Our sprayer's mast rocks if it is held only from below, so it needs a brace at its foot, one on the left and one on the right. That makes 60 a year.

Datum: where the mast's side meets the base plate, in the middle of that side. The mast is 80 mm wide there, with vertical T-slots for M6 nuts 20 mm either side of the middle. The aluminium base plate has M6 threads 28 mm out from the mast, also at ±20. A cut-out in the plate begins 43 mm out.

The screws under the mast take most of the load. Size the brace for a quarter of it: 520 N, lifting the mast's side off the plate. Spray and wash water run down on to it.

The simplest brace is an L: one leg up the mast, one out along the plate. Both neighbours offer pairs of M6 fixings at ±20 mm, so a 72 mm width takes them with 16 mm to each edge and still fits the 80 mm mast.

The foot reaches 42 mm, just short of the cut-out. The upright is 90 mm tall with its screws at 70. That is higher than is good: an L has no rib, so the upright bows off the mast between the bend and the screws. The T-slots take nuts at any height, and holes at 25 mm would steady the mast better. At 70 the brace is softer, but still strong enough.

The lift bends the foot between its screws and the upright. The weakest section is at the screws, where two 6.6 mm holes leave 58.8 mm of the width: 520 N × 26 mm on 58.8 × 4² / 6 = 157 mm³ gives 86 MPa, against about 190 for 5052-H32. At 3 mm it would be 153 MPa and more than twice as soft, which defeats a brace.

It is laser cut, bent once at 4 mm inside radius and tumbled. The free corners are rounded 8 mm. Bare aluminium is enough here.

The part in CadQuery (millimetres):

```python
"""Mast gusset. Origin at the foot of the mast's side."""

import cadquery as cq

SIDES = (1, -1)
CLEAR = {3: 3.4, 4: 4.5, 5: 5.5, 6: 6.6, 8: 9.0}

ANGLE_T = 4
SLOT_X = 20
GUSSET_H, GUSSET_FOOT, GUSSET_W, GUSSET_SCREW_Z, GUSSET_SCREW_X = 90, 42, 72, 70, 28

t = ANGLE_T
gusset = (
    cq.Workplane("XZ")
    .moveTo(0, GUSSET_H)
    .lineTo(0, 2 * t)
    .tangentArcPoint((2 * t, 0), relative=False)
    .lineTo(GUSSET_FOOT, 0)
    .lineTo(GUSSET_FOOT, t)
    .lineTo(2 * t, t)
    .tangentArcPoint((t, 2 * t), relative=False)
    .lineTo(t, GUSSET_H)
    .close()
    .extrude(GUSSET_W / 2, both=True)
    .edges("(|X and >Z) or (|Z and >X)")
    .fillet(8)
)

mast_screws = (
    cq.Workplane("YZ")
    .pushPoints([(s * SLOT_X, GUSSET_SCREW_Z) for s in SIDES])
    .circle(CLEAR[6] / 2)
    .extrude(t)
)
foot_screws = (
    cq.Workplane("XY")
    .pushPoints([(GUSSET_SCREW_X, s * SLOT_X) for s in SIDES])
    .circle(CLEAR[6] / 2)
    .extrude(t)
)

result = gusset.cut(mast_screws).cut(foot_screws)
```
